This is the fixed outer ring of a cycloidal robot reducer, which takes 1,323 Nm in a crash through 57 loose rollers, 5 mm across and 17.8 mm long, on a 145 mm circle; 4,000 are needed a year. Measured from the link-side face, the rollers lie between 18 and 36 mm, two lobed discs sweep 144 mm inside them, and the outer rings of two bearings, 157 mm across and 10 mm wide, bear on the faces at 18 and 36 mm from outside and must slide in; a seal of 158 × 7 mm closes the link side. The other end centres in a 181 mm bore, 10 mm deep, in the robot's casting, held by eight M6 screws on a 168 mm circle, and the rollers may add only 0.002 mm of play each way.

The rollers rub in their grooves under load, so the ring is 42CrMo4, forged, then quenched and tempered to 28–32 HRC and turned. The pin ring is bored to 144.5 mm: that clears the discs' 144 mm sweep and leaves each 5 mm groove a mouth of 4.97 mm, just too narrow for a roller to fall out. The grooves are reamed as full holes, opened by boring, and finally jig-ground true to the bearing seats. A countersink at one end lets the rollers in.

The seats are 157.01 mm, a sliding fit. Between them and the 7 mm bolt holes only 2 mm of wall remains, fixed by the bolt circle. The seal's seat has a 20° lead-in so that its rubber coat isn't cut. A spigot of 181 × 8 mm centres the ring in the casting; the body behind it is 180 mm. The bearing at this end stands 1 mm out of the 45 mm long ring, so the floor of the casting's bore must be open to at least 158 mm. Two M6 threads sit midway between bolts, to jack the ring out of the casting. They open on the face that lies against the casting, so if they ended blind, no screw would get in. Each therefore meets a 7 mm hole from the link-side face, 36 mm deep. That leaves 9 mm of thread, and an M6 × 60 screw can push the ring 15 mm, clear of the 10 mm deep bore.

The part in build123d (millimetres):

```python
"""Pin housing."""

import math
from build123d import *

PINS = 57
LOBES = PINS - 1
PIN_CIRCLE = 145
CRANK_ANGLE = 234
CARRIER_ANGLE = 63.2
LOBE_PHASE = 90 / LOBES  # turn of the discs' lobes; here it only helps to set the grooves' angle
PIN_ANGLE = (CRANK_ANGLE + LOBES * (CARRIER_ANGLE + LOBE_PHASE)) % 360 / PINS
EDGE = 0.5  # chamfer on turned edges and lead-ins
SMALL_EDGE = 0.3
DRILL_POINT = 140
MAIN_OD = 157
MAIN_SLIDE = 0.01  # play of the measured outer rings in the housing; the preload swells each ring by 0.025, and then it grips
HOUSING_D = 180
HOUSING_H = 45
SPIGOT_D = 181
SPIGOT_H = 8
RELIEF = (179, 1.1)  # the fine groove under the spigot: diameter, width
BOLT_CIRCLE = 168
BOLTS = 8
BOLT_HOLE = 7  # for M6
JACK_THREAD = 6
JACK_DEPTH = 10
JACK_ACCESS = 36  # depth of the hole that lets the screw in from the link-side face; 9 mm of thread remains
JACK_ANGLE = -67.5
RING_BORE = 144.5  # the grooves wrap a little past half of each pin
RING_W = 18
RING_LOW = 18
RING_HIGH = RING_LOW + RING_W
GROOVE_D = 5  # ground true to the bearing seats, on an outside firm's jig grinder
MAIN_SEAT = MAIN_OD + MAIN_SLIDE
SEAL_OD = 158  # a slim special; no DIN 3760 size fits inside the bolt holes
SEAL_W = 7
SEAL_DEPTH = SEAL_W + 0.3
SEAL_SLOPE = math.tan(math.radians(20))  # of the seal's lead-in, so that its rubber coat isn't cut
MOUTH_L = 1.2
SEAL_MOUTH = SEAL_OD + 2 * MOUTH_L * SEAL_SLOPE
TAP_DRILL = {4: 3.3, 6: 5, 8: 6.8}
PITCH = {4: 0.7, 6: 1, 8: 1.25}


def polar(radius, angle):
    return radius * math.cos(math.radians(angle)), radius * math.sin(math.radians(angle))


def ring_of(circle, count, start=0):
    return [polar(circle / 2, start + 360 * k / count) for k in range(count)]


BOLT_SPOTS = ring_of(BOLT_CIRCLE, BOLTS)
JACK_SPOTS = ring_of(BOLT_CIRCLE, 2, JACK_ANGLE)
PIN_SPOTS = ring_of(PIN_CIRCLE, PINS, PIN_ANGLE)


def chamfered(corners):
    """Points (diameter, z) of an outline whose corners are (diameter, z) or (diameter, z, chamfer)."""
    points = []
    for before, (d, z, *edge), after in zip(corners[-1:] + corners, corners, corners[1:] + corners[:1]):
        if not edge:
            points.append((d, z))
            continue
        for other_d, other_z, *_ in (before, after):
            share = edge[0] / math.hypot((other_d - d) / 2, other_z - z)
            points.append((d + (other_d - d) * share, z + (other_z - z) * share))
    return points


def section(corners):
    """Half section to revolve about z."""
    with BuildSketch(Plane.XZ) as sketch:
        Polygon(*[(d / 2, z) for d, z in chamfered(corners)], align=None)
    return sketch.sketch


def drilled_depth(thread, depth):
    """A blind tapped hole is drilled three pitches deeper than its thread."""
    return depth + 3 * PITCH[thread]


def blind_hole(d, depth, mouth, core, core_depth, point_angle=DRILL_POINT):
    """Room of a chamfered blind hole that runs down from z = 0; the core drill runs on below it."""
    point = core / 2 / math.tan(math.radians(point_angle / 2))
    with BuildPart(mode=Mode.PRIVATE) as hole:
        revolve(section([(0, 0), (d + 2 * mouth, 0), (d, -mouth), (d, -depth), (core, -depth), (core, -core_depth), (0, -core_depth - point)]), Axis.Z)
    return hole.part


def tapped_hole(thread, depth, mouth=SMALL_EDGE):
    return blind_hole(thread, depth, mouth, TAP_DRILL[thread], drilled_depth(thread, depth))


MAIN_EDGE = 0.8
RELIEF_Z = HOUSING_H - SPIGOT_H - RELIEF[1]
HOUSING_SECTION = [
    (SEAL_OD, MOUTH_L), (SEAL_MOUTH, 0), (HOUSING_D, 0, EDGE), (HOUSING_D, RELIEF_Z), (RELIEF[0], RELIEF_Z), (RELIEF[0], HOUSING_H - SPIGOT_H),
    (SPIGOT_D, HOUSING_H - SPIGOT_H), (SPIGOT_D, HOUSING_H, MAIN_EDGE), (MAIN_SEAT, HOUSING_H, MAIN_EDGE), (MAIN_SEAT, RING_HIGH), (RING_BORE, RING_HIGH, SMALL_EDGE),
    (RING_BORE, RING_LOW), (MAIN_SEAT, RING_LOW), (MAIN_SEAT, SEAL_DEPTH + (SEAL_OD - MAIN_SEAT) / 2), (SEAL_OD, SEAL_DEPTH)]

with BuildPart() as housing:
    revolve(section(HOUSING_SECTION), Axis.Z)
    with Locations(*[(x, y, RING_HIGH) for x, y in PIN_SPOTS]):
        CounterSinkHole(GROOVE_D / 2, GROOVE_D / 2 + EDGE, RING_W, 90)
    with Locations(Plane.XY.offset(HOUSING_H)):
        with Locations(*BOLT_SPOTS):
            CounterSinkHole(BOLT_HOLE / 2, BOLT_HOLE / 2 + SMALL_EDGE, counter_sink_angle=90)
        with Locations(*JACK_SPOTS):
            add(tapped_hole(JACK_THREAD, JACK_DEPTH, EDGE), mode=Mode.SUBTRACT)
    with Locations(*[Location((x, y, 0), (180, 0, 0)) for x, y in JACK_SPOTS]):
        Hole(BOLT_HOLE / 2, JACK_ACCESS)

result = housing.part
```
